- Job: back up the middle of a plastic plate that closes the sloping tail of a combat robot, once the plate has bent a little.
- Load: 2 kN at mid-span, pushing inward, with no lasting bend.
- Datum: the plate's inner face, on a line 116 mm down the slope.
- At each side a 3 mm angle lines the wall. Its two flanges lie against wall and plate. The faces on the wall side are 326 mm apart.
- An M8 bolt comes through each wall and angle, 17 mm behind the datum face, and reaches 13.5 mm past the angle.
- Nuts of 11 mm diameter stand on the plate-side flanges, 22 mm up and down the slope from the brace's line.
- The robot is close to its weight limit.
- Needed: one a year.

This is a beam between two walls, so a sawn length of 6061 flat bar does the job. It is 326 mm long, to fit between the angles.

The 16 x 25 mm section stands with its 25 mm side square to the plate, the stiff way. With 2 kN in the middle, the moment is 2,000 x 326 / 4 = 163 N m. The section modulus is 1,667 mm3, so the stress is 98 MPa, well under the 240 MPa at which 6061-T6 yields. The 16 mm width leaves 8.5 mm to the nuts on either side.

The bar lies on the plate-side flanges, so its face is 3 mm behind the plate. The plate can flex that far before it gets help.

Each end has one M8 thread, 16 mm deep, which takes the 13.5 mm of bolt. The thread lies 14 mm from the front face, to meet the bolt at 17 mm behind the plate.

The part in CadQuery (millimetres):

```python
"""Wedge brace. The wedge plate's inner face is z = 0. The brace lies on both angles, and the plate comes onto it after bending by their thickness."""

import cadquery as cq

HALF_W = 178
WALL_T = 12
ANGLE_T = 3
ANGLE_GAUGE = 17
BRACE_W, BRACE_H = 16, 25  # on the middle bolts, across the back of the wedge plate
IN_W = HALF_W - WALL_T
THREAD_PITCH = {3: 0.5, 4: 0.7, 5: 0.8, 6: 1, 8: 1.25, 10: 1.5}
TAP_DRILL = {3: 2.5, 4: 3.3, 5: 4.2, 6: 5, 8: 6.8, 10: 8.5}
DRILL_POINT = 0.3


def tapped(at, m, depth):
    """A blind tapped hole that runs from a point along -y."""
    d, drilled = TAP_DRILL[m], depth + 2.5 * THREAD_PITCH[m]
    outline = [
        (0, 0),
        (m / 2, 0),
        (m / 2, -depth),
        (d / 2, -depth),
        (d / 2, -drilled),
        (0, -drilled - DRILL_POINT * d),
    ]
    return cq.Workplane("XY", origin=at).polyline(outline).close().revolve(360, (0, 0), (0, 1))


brace_hole = tapped((0, IN_W - ANGLE_T, ANGLE_GAUGE), 8, 16)

brace = (
    cq.Workplane("XY", origin=(0, 0, ANGLE_T))
    .box(BRACE_W, 2 * (IN_W - ANGLE_T), BRACE_H, centered=(True, True, False))
    .cut(brace_hole)
    .cut(brace_hole.mirror("XZ"))
)

result = brace
```
